This shaft turns one water-cooled roll of a tow crimper head at 530 rpm, with 36 N m from its drive end and 8.7 kN across its middle. Counted in mm from the roll's middle, drive side positive, it carries a hardened tyre (90 bore, 120 across, 20 wide, its drive face recessed 95 across and 1.8 deep, side plates 0.05 away); needle bearing rings (40 bore) from ±49.5 to ±72.5, then spacers to ±77; a ball bearing pair (35 bore) to 111; a hub (30 bore, key 8 x 7 x 36) to 161.5, drawn against that pair by an M8 screw in the shaft's end, through a washer that reaches into the hub's bore to 158.5; a KM7 nut from -77 to -85; and a renewable seal sleeve (20 bore) from -101 to -126. Water at 3 bar must cool the tyre, entering by a fixed 8 mm tube whose tip runs in a bush 12 across, from -5 to 5, and leaving around that tube; 80 are needed a year.

Water runs inside, so I use 17-4PH bar, bought aged: strong and rust-resistant. It is turned, gun-drilled, milled and ground.

The 90.09 mm core grips the tyre with 200,000 x 0.09/180 x (1 - (90/120)²) = 44 N/mm². That seals a groove 6 mm wide and 3 mm deep under it. A 94 mm collar stops the hot tyre endwise. The core is 19.4 mm wide, so only the tyre runs close to the side plates.

Beyond the bush a 7 mm bore feeds one slanted 4 mm drilling to the groove. The opposite one returns to the 14 mm bore around the tube.

Beside the core the shaft is 48 mm thick. At the end of the 4 mm root radius it sees 4350 x 47/10,800 = 19 N/mm². The bearing seats step down outward, so rings pass the outer ones freely, and end 0.5 to 1 mm short of what they carry, so that the rings get clamped. A 22.5 mm neck lets a puller behind the sleeve.

The part in OpenSCAD (millimetres):

```openscad
// Roll shaft. Its own +z is the drive end.

$fn = 192;
eps = 0.01;

PITCH = 1.25;  // M8, ISO 261 coarse
CORE = 6.8;
POINT = 0.3;  // a drill's point, in diameters
RELIEF = [32.7, 3];  // M35 thread undercut: diameter and width
PIN_GRIP = 0.02;
ROLL_W = 20;
NEEDLE_AT = 50;
NEEDLE_BORE = 40;
NEEDLE_RACE = 48;
NEEDLE_W = 22;
RACE_AT = NEEDLE_AT - 0.5;
RING_AT = NEEDLE_AT + NEEDLE_W;
RING_W = 5;
BALL_AT = RING_AT + RING_W;
BALL_BORE = 35;
BALL_W = 17;
NUT_W = 8;
// under the tyre
CORE_D = 90;
SHRINK = 0.09;
GROOVE_W = 6;
GROOVE_DEPTH = 3;
CORE_W = ROLL_W - 0.6;  // only the tyre runs close to the side plates
COLLAR_D = 94;
COLLAR_AT = CORE_W / 2 - 1.5;
HUB_AT = BALL_AT + 2 * BALL_W;
HUB_END = 166.5;
HUB_BORE = 30;
RECESS = 5;
HUB_WASHER_SPIGOT = 3;
DRIVE_END = HUB_END - RECESS - HUB_WASHER_SPIGOT - 1;
KEY_W = 8;
KEY_H = 7;
KEY_L = 36;
KEY_SEAT = 4;
KEY_AT = 136;
// each seat ends short of what it carries
JOURNAL_END = BALL_AT - 1;
BALL_SEAT_END = HUB_AT - 0.5;
WHEEL_RELIEF = [2, 0.3];  // DIN 509 grinding undercuts: width and depth
TAIL_AT = 101;
TAIL_END = 126;
TAIL_BORE = 20;
TAIL_SEAT = TAIL_BORE + PIN_GRIP;
TAIL_NECK = 22.5;  // a puller gets behind the sleeve at the neck
NUT_THREAD_END = BALL_AT + NUT_W + 2;
WATER_BORE = 14;
WATER_STEP = 8;
WATER_END = 14;
// drillings to the groove
SPOKE_D = 4;
SPOKE_AT = 0.2;
SPOKE_LEAN = 13;
SIPHON_D = 8;
FEED_BORE = 7;
SIPHON_BUSH = [SIPHON_D + 0.2, 12, 10];  // carries the tip and parts feed from return: bore, outside, length
SHAFT_SEATS = [[TAIL_SEAT, -TAIL_AT], [NEEDLE_BORE, -RACE_AT], [NEEDLE_BORE, RACE_AT],
               [BALL_BORE, JOURNAL_END], [HUB_BORE, BALL_SEAT_END]];  // ground: diameter, shoulder
ROOT_R = 4;

face = CORE_W / 2;
groove = GROOVE_W / 2;
core = CORE_D + SHRINK;
floor_d = CORE_D - 2 * GROOVE_DEPTH;
root = RELIEF[0];
neck = RELIEF[1];
width = WHEEL_RELIEF[0];
depth = WHEEL_RELIEF[1];

function toward(p, q, size) = p + size * (q - p) / norm(q - p);

// Half section from (diameter, z) corners; a third number chamfers that corner.
module half_section(profile) {
    n = len(profile);
    pts = [for (p = profile) [p[0] / 2, p[1]]];
    polygon([for (i = [0 : n - 1])
        each len(profile[i]) == 3
            ? [toward(pts[i], pts[(i + n - 1) % n], profile[i][2]),
               toward(pts[i], pts[(i + 1) % n], profile[i][2])]
            : [pts[i]]]);
}

// Drills up from the origin.
module drill(d, depth, point = false) {
    rotate_extrude()
        polygon([[0, -eps], [d / 2, -eps], [d / 2, depth],
                 [0, depth + (point ? POINT * d : 0)]]);
}

// Blind threads, drilled three pitches deeper.
module tap(d, depth) {
    drill(CORE, depth + 3 * PITCH, point = true);
    drill(d, depth);
}

module root_fillet() {
    difference() {
        translate([NEEDLE_RACE / 2 - 1, face - 1])
            square(ROOT_R + 1);
        translate([NEEDLE_RACE / 2 + ROOT_R, face + ROOT_R])
            circle(ROOT_R);
    }
}

module turned() {
    rotate_extrude() {
        difference() {
            half_section([
                [0, -TAIL_END], [TAIL_SEAT, -TAIL_END, 0.5], [TAIL_SEAT, -TAIL_AT], [TAIL_NECK, -TAIL_AT],
                [TAIL_NECK, -NUT_THREAD_END], [BALL_BORE, -NUT_THREAD_END, 1],
                [BALL_BORE, -JOURNAL_END - neck], [root, -JOURNAL_END - neck], [root, -JOURNAL_END],  // M35 x 1.5 for the KM7 nut
                [NEEDLE_BORE, -JOURNAL_END, 0.5], [NEEDLE_BORE, -RACE_AT], [NEEDLE_RACE, -RACE_AT, 0.5], [NEEDLE_RACE, -face],
                [core, -face, 0.5], [core, -groove], [floor_d, -groove], [floor_d, groove], [core, groove],
                [core, COLLAR_AT], [COLLAR_D, COLLAR_AT], [COLLAR_D, face],
                [NEEDLE_RACE, face], [NEEDLE_RACE, RACE_AT, 0.5], [NEEDLE_BORE, RACE_AT], [NEEDLE_BORE, JOURNAL_END, 0.5],
                [BALL_BORE, JOURNAL_END], [BALL_BORE, BALL_SEAT_END, 0.5], [HUB_BORE, BALL_SEAT_END], [HUB_BORE, DRIVE_END, 1], [0, DRIVE_END]
            ]);
            for (seat = SHAFT_SEATS)
                translate([seat[0] / 2 - depth, seat[1] > 0 ? seat[1] : seat[1] - width])
                    square([depth + 0.5, width]);
        }
        for (side = [0, 1])
            mirror([0, side])
                root_fillet();
    }
}

module keyway() {
    translate([HUB_BORE / 2 - KEY_SEAT, 0, KEY_AT])
        rotate([90, 0, 90])
            linear_extrude(KEY_H)
                hull()
                    for (s = [-1, 1])
                        translate([0, s * (KEY_L - KEY_W) / 2])
                            circle(d = KEY_W);
}

difference() {
    turned();
    keyway();
    translate([0, 0, DRIVE_END])
        rotate([180, 0, 0])
            tap(8, 19);
    translate([0, 0, -TAIL_END]) {
        drill(WATER_BORE, TAIL_END - WATER_STEP, point = true);
        drill(SIPHON_BUSH[1], TAIL_END + SIPHON_BUSH[2] / 2, point = true);
        drill(FEED_BORE, TAIL_END + WATER_END, point = true);
    }
    for (a = [0, 180])
        rotate([0, a, 0])
            translate([CORE_D / 2, 0, SPOKE_AT])
                rotate([0, SPOKE_LEAN - 90, 0])
                    drill(SPOKE_D, CORE_D / 2);
}
```
